The robot's pedestal rises through the kiosk's wet deck, and the gap round it has to be closed. The pedestal is a plumb tube of painted structural steel, 100 mm outside. The deck has a round hole of 160 mm on the same axis, because a 156 mm plate welded on top of the tube must pass through it. By the time you close the gap, tube, plate and deck are all in place, and none of them comes off again.

Coffee, milk and rinsing water run over the deck, and it is wiped with cleaner every day. Nothing stands on the closure, and the pedestal doesn't move. We need 150 such closures a year.

A whole ring can't get past the 156 mm plate, so I split it into two equal halves that slide in from the sides. I cut them flat from 1.5 mm stainless 304, which stands the milk and the cleaner without a coating that could chip.

The outer edge has a radius of 95 mm and so lies 15 mm on the deck all round the hole, enough for a bed of sealant. The inner edge has a radius of 51. Structural tube may be 1% over size and paint adds about 0.1 mm a side, so the tube's radius can reach 50.6. With an inner radius of 50.1, a tenth clear of a tube of exactly 100 mm, the corners of each half would catch on such a tube about 7 mm short of the centre line, and the joint would gape by about 14 mm. A radius of 51 leaves at least 0.4 mm round the thickest tube. Fill the gap round the tube with sealant too.

The straight edge is set back 0.25 mm from the centre line. Two halves then leave a joint of half a millimetre, which sealant fills. With the inner radius at 51 they can meet before they reach the tube, so set them half a millimetre apart as you bed them.

The part in OpenSCAD (millimetres):

```openscad
// Deck collar.

$fn = 360;

SKIN = 1.5;
FOOT_D_ARM = 152;
PEDESTAL_D = 100;
DECK_HOLE = FOOT_D_ARM + 8;
eps = 0.01;

module deck_collar() {
    difference() {
        cylinder(r = DECK_HOLE / 2 + 15, h = SKIN);
        translate([0, 0, -eps])
            cylinder(r = PEDESTAL_D / 2 + 1, h = SKIN + 2 * eps);  // clears a painted tube that is 1% over size
        translate([-DECK_HOLE, 0.25 - DECK_HOLE, -eps])
            cube([2 * DECK_HOLE, DECK_HOLE, SKIN + 2 * eps]);
    }
}

deck_collar();
```
